- Stays on a robot arm while the gripper unit below it is exchanged. Datum: the unit's upper rim z = 0, arm axis.
- Arm above: ISO 9409-1-50-4-M6, that is four M6 threads on a 50 mm circle at 45°, a 31.5 mm centring recess and a 6 mm dowel hole at (0, 25).
- Unit below: four M5 screws on a 92 mm circle at 45°, driven from below and reaching z 6. Its rim is 48.5 mm in radius, with a lobe to 52.5 mm round each screw; the two front lobes run together.
- The unit's hollow can locate the lid: 45.5 mm radius, free to z -2, with solid corners beyond x ±21, y -25 in front and x ±25, y 25 behind. Elsewhere inside, valve screws reach z -0.5.
- Bending 35 N·m, in any direction.
- Coolant may creep in at the arm's face.
- At most 15 mm between arm and unit; weight counts. 300 a year.

The lid needs thread for the M5 screws and depth for sunk M6 heads, both from below. Seven millimetres gives the M5 screws 6 mm of thread. The M6 countersinks take 3.4 mm and leave 3.6 mm of straight hole.

Across a diagonal, the worst direction, 35 N·m puts 35 / 0.05 = 700 N on an M6 screw and 35 / 0.092 = 380 N on an M5. 7075 keeps the M5 threads strong through repeated exchanges.

A 31.47 mm spigot, 3 mm high and bored out to 25 mm, centres the lid on the arm. The dowel is pressed 5 mm deep, and a 5.6 mm hole behind it lets a punch drive it out.

Below, a lip 1.5 mm high follows the unit's hollow with 0.1 mm play. Its cut-off corners also fix the angle, so the fitter can offer up the unit and find the screws.

A cross-shaped pocket between the M6 screws leaves a 3 mm web and saves weight; it stops short of the dowel. The lid is milled in two set-ups and hard anodised against coolant.

CAD program (build123d, mm):

```python
"""Flange lid."""

from math import cos, hypot, radians, sin, tan
from build123d import *

UP = (0, 0, 1)
DOWN = (0, 0, -1)
STANDING = (Align.CENTER, Align.CENTER, Align.MIN)
SIDES = (1, -1)
DRILL_POINT = 140
M6_CLEAR = 6.6
M6_SINK = 13.44
LEAD, EDGE = 0.3, 0.3  # lead-in of holes, break of edges
WELL_R = 5.5
MODULE_R = 48.5
LOBE_R = 52.5
LOBE_BLEND = 5.2
RIM_R = 46
RIM_ANGLE = 45
ROOM_R = 45.5
ROOM_CORNER = 4.3
FRONT_PAD_X = 21
PAD_Y = 25
LID_T, LID_ROUND = 7, 4
LIP_H, LIP_PLAY, LIP_W, LID_WEB, LID_HUB_D, LID_ARM_L, LID_ARM_W = 1.5, 0.1, 1.5, 3, 33, 41, 19
PILOT_D, PILOT_H, PILOT_PLAY, PILOT_BORE, FLANGE_PCD, DOWEL_D, DOWEL_SEAT, DOWEL_PILOT = 31.5, 3, 0.03, 25, 50, 6, 5, 5.6  # ISO 9409-1-50-4-M6
DOWEL_HOLE = DOWEL_D - 0.02  # press fit


def on_circle(r, first, z):
    """Four points evenly spaced on a circle."""
    return [(r * cos(radians(first + 90 * k)), r * sin(radians(first + 90 * k)), z) for k in range(4)]


def bore(spots, way, d, depth, lead=0.0, point=False):
    """Cuts flat-bottomed holes from the piece being built, with a 45 degree lead-in or countersink."""
    with Locations(*[Plane(spot, z_dir=way) for spot in spots]):
        Cylinder(d / 2, depth, align=STANDING, mode=Mode.SUBTRACT)
        if lead:
            Cone(d / 2 + lead, d / 2, lead, align=STANDING, mode=Mode.SUBTRACT)
        if point:
            with Locations((0, 0, depth)):
                Cone(d / 2, 0, d / 2 / tan(radians(DRILL_POINT / 2)), align=STANDING, mode=Mode.SUBTRACT)


def outline(*points):
    """A face through corner points, whichever way round they run."""
    turn = sum(a[0] * b[1] - a[1] * b[0] for a, b in zip(points, points[1:] + points[:1]))
    with BuildSketch() as sketch:
        Polygon(*(points if turn > 0 else points[::-1]), align=None)
    return sketch.sketch


def band(x0, x1, y0, y1):
    return outline((x0, y0), (x1, y0), (x1, y1), (x0, y1))


def rounded(centre, length, width, radius):
    with BuildSketch() as sketch:
        with Locations(centre):
            RectangleRounded(length, width, radius)
    return sketch.sketch


def module_outline():
    """The unit's rim: a round with a lobe at each M5 screw; the two front lobes run together."""
    with BuildSketch() as sketch:
        Circle(LOBE_R)
        add(outline((0, 0), (-LOBE_R - 1, -LOBE_R - 1), (LOBE_R + 1, -LOBE_R - 1)), mode=Mode.INTERSECT)
        Circle(MODULE_R)
        with PolarLocations(RIM_R, 4, RIM_ANGLE):
            Circle(LOBE_R - RIM_R)
        fillet([v for v in sketch.vertices() if abs(hypot(v.X, v.Y) - MODULE_R) < 0.01 and abs(v.Y) > 1], LOBE_BLEND)
    return sketch.sketch


def room(inset=0.0, ribs=()):
    """The unit's hollow, drawn in by the inset, less its solid corners and any ribs."""
    with BuildSketch() as sketch:
        Circle(ROOM_R - inset)
        for s in SIDES:
            add(band(s * (FRONT_PAD_X - inset), s * LOBE_R, inset - PAD_Y, -LOBE_R), mode=Mode.SUBTRACT)
            add(band(s * (PAD_Y - inset), s * LOBE_R, PAD_Y - inset, LOBE_R), mode=Mode.SUBTRACT)
        for rib in ribs:
            add(rib, mode=Mode.SUBTRACT)
        if inset:
            fillet([v for v in sketch.vertices() if hypot(v.X, v.Y) < ROOM_R - inset - 0.01], ROOM_CORNER + inset)
            fillet([v for v in sketch.vertices() if hypot(v.X, v.Y) > ROOM_R - inset - 0.01 and abs(v.Y) > 0.01], ROOM_CORNER)
        else:
            fillet([v for v in sketch.vertices() if abs(v.Y) > 0.01], ROOM_CORNER)
    return sketch.sketch


def lid_pocket():
    """A cross between the flange screws, cut short at the dowel."""
    with BuildSketch() as sketch:
        Circle(LID_HUB_D / 2)
        RectangleRounded(2 * LID_ARM_L, LID_ARM_W, WELL_R)
        add(rounded((0, -LID_ARM_L / 2), LID_ARM_W, LID_ARM_L, WELL_R))
    return sketch.sketch


with BuildPart() as lid:
    extrude(module_outline(), LID_T)
    fillet(lid.edges().group_by(Axis.Z)[-1], LID_ROUND)
    chamfer(lid.edges().group_by(Axis.Z)[0], EDGE)
    extrude(room(LIP_PLAY), -LIP_H)
    chamfer(lid.edges().group_by(Axis.Z)[0], LEAD)
    extrude(room(LIP_PLAY + LIP_W), -LIP_H, mode=Mode.SUBTRACT)
    extrude(lid_pocket(), LID_T - LID_WEB, mode=Mode.SUBTRACT)
    bore(on_circle(RIM_R, RIM_ANGLE, 0), UP, 5, LID_T)
    # Robot face, ISO 9409-1-50-4-M6
    with Locations((0, 0, LID_T)):
        Cylinder((PILOT_D - PILOT_PLAY) / 2, PILOT_H, align=STANDING)
    chamfer(lid.edges().group_by(Axis.Z)[-1], 2 * LEAD)
    bore([(0, 0, LID_T)], UP, PILOT_BORE, PILOT_H)
    bore(on_circle(FLANGE_PCD / 2, RIM_ANGLE, 0), UP, M6_CLEAR, LID_T, (M6_SINK - M6_CLEAR) / 2)
    bore([(0, FLANGE_PCD / 2, LID_T)], DOWN, DOWEL_HOLE, DOWEL_SEAT, LEAD)
    bore([(0, FLANGE_PCD / 2, LID_T)], DOWN, DOWEL_PILOT, LID_T)

result = lid.part
```
